In a gripper with parallel jaws, each jaw is moved by a two-armed lever. The lever also serves as the force sensor. Two grippers with two levers each: four a year.

Datum: the fixed pivot.
- Pivot: a 6 mm pin, fixed in the housing.
- Jaw pin: 6 mm, fixed in the jaw, 60 mm from the pivot.
- Drive pin: 6 mm, 38 mm from the pivot, on an arm 80° from the first. It must turn with the lever and slides in a slotted crosshead.
- The lever swings 40° in slots 10.2 mm wide.
- Load at the jaw pin: 490 N across the arm, together with up to 2.1 kN of pull along it.
- Strain gauges of 10 × 6 mm are glued to both edges of both arms, and need flat ground and a clear signal.
- Greased pins, dusty air.

This lever must be strong, yet bend enough to measure. I mill it from heat-treated 42CrMo4 flat bar, 10 mm thick, which leaves 0.2 mm of play in the slots. With four pieces, milling after heat treatment avoids distortion of the reamed eyes.

Both arms are 10 mm wide with straight, parallel edges for the gauges. At the long arm's root, bending gives 490 × 52 / 167 = 153 MPa and the pull adds about 21. That is well below the yield of this steel in its hardened and tempered state. At mid-arm the bending is still 88 MPa, about 420 microstrain on each edge, with opposite signs.

The eyes are 15 mm at pivot and jaw and 13 mm at the drive pin, with 3.5 mm fillets. The first two holes are 6.03 mm and run on their pins. The third is 5.98 mm, so its pin is pressed in and turns with the lever.

The part in CadQuery (millimetres):

```python
"""Bell crank."""

from math import cos, radians, sin
import cadquery as cq

PRESS = 0.02
BOND = 0.03  # running play of the greased pins at pivot and jaw
LINK_L = 60
SHORT_ARM = 38
LINK_T = 10
PIN_D = 6
CRANK_LEAD = 10
PIN_SEAT = PIN_D - PRESS
PIN_HOLE = PIN_D + BOND


def polar(r, angle):
    return r * cos(radians(angle)), r * sin(radians(angle))


def drill(body, spots, d):
    return body.cut(
        cq.Workplane("XY").pushPoints(spots).circle(d / 2).extrude(LINK_T, both=True)
    )


def seat(body, spot, d):
    """A bore that fits, with its lead-in."""
    top = cq.Plane(origin=(0, 0, LINK_T / 2))
    return body.copyWorkplane(cq.Workplane(top)).pushPoints([spot]).cskHole(d, d + 1, 90)


def lever(*arms):
    """Arms (angle, length, width, eye) from an eye at the origin."""
    body = cq.Workplane("XY").circle(7.5).extrude(LINK_T / 2, both=True)
    for angle, length, width, eye in arms:
        arm = (
            cq.Workplane("XY")
            .center(-length / 2, 0)
            .rect(length, width)
            .extrude(LINK_T / 2, both=True)
            .union(
                cq.Workplane("XY")
                .center(-length, 0)
                .circle(eye / 2)
                .extrude(LINK_T / 2, both=True)
            )
        )
        body = body.union(arm.rotate((0, 0, 0), (0, 0, 1), angle + 180))
    return body.edges("|Z").fillet(3.5)


crank = lever((0, LINK_L, 10, 15), (CRANK_LEAD - 90, SHORT_ARM, 10, 13))
crank = drill(crank, [(x, 0) for x in (0, LINK_L)], PIN_HOLE)
crank = seat(crank, polar(SHORT_ARM, CRANK_LEAD - 90), PIN_SEAT)

result = crank
```
